The machine may only run with its table in place. A key under the table enters a safety switch, and this part holds the switch beside a bearing block.

Datum is the lower of two M5 threads in the block's front face; the other is 25 mm above it. The block ends 15 mm to the right of them. The switch's two M4 screws belong at 36 and 56 mm to the right, 10 mm up. They pass through its 30 mm thick body from the front and are 35 mm long. The body is 30 mm wide and needs a flat seat.

Putting the table on or lifting it off loads the switch with up to 30 N, up or down. Fitters need a little play to line it up with the key. Inside the cabinet, slightly damp. 300 a year.

The switch hangs beside the block, so a flat plate across the block's front reaches it without any bend. It is 73 × 45 mm, of 3.04 mm S235, laser cut and zinc plated.

The load hardly matters. It acts 31 mm from the block's edge and 15 mm in front of the plate, where 30 N gives about 1 MPa in bending and 3 MPa in twisting. The thickness comes from the switch's screws: the M4 threads are cut in the plate and get just over four turns. The screws stand out 2 mm at the back, beyond the block's side, where nothing is in their way.

On the block the holes are 5.5 mm for M5, which gives the fitter a quarter of a millimetre each way to find the key. The right edge passes the switch's body by 2 mm, so the full width is seated.

The model, in CadQuery:

```python
"""Interlock plate.

The origin lies midway between the switch's screws, on the face against the block: X to the right, Y up, Z to the front.
The lower M5 thread, the brief's datum, is at (-46, -10). INTERLOCK and INTERLOCK_FIXINGS count from the machine's own zero.
"""

import cadquery as cq

T3 = 3.04
CLEAR = {3: 3.4, 4: 4.5, 5: 5.5, 6: 6.6, 8: 9}

INTERLOCK = cq.Vector(146, 215)
INTERLOCK_HOLES = [(-10, 0), (10, 0)]
INTERLOCK_FIXINGS = [cq.Vector(100, 205), cq.Vector(100, 230)]

fixings = [p - INTERLOCK for p in INTERLOCK_FIXINGS]
x0, x1, y0, y1 = fixings[0].x - 10, 17, -20, 25

result = (
    cq.Workplane("XY")
    .moveTo((x0 + x1) / 2, (y0 + y1) / 2)
    .rect(x1 - x0, y1 - y0)
    .extrude(T3)
    .edges("|Z")
    .fillet(3)
    .faces(">Z")
    .workplane(origin=(0, 0, 0))
    .pushPoints([(p.x, p.y) for p in fixings])
    .hole(CLEAR[5])
    .pushPoints(INTERLOCK_HOLES)
    .hole(4)
)
```
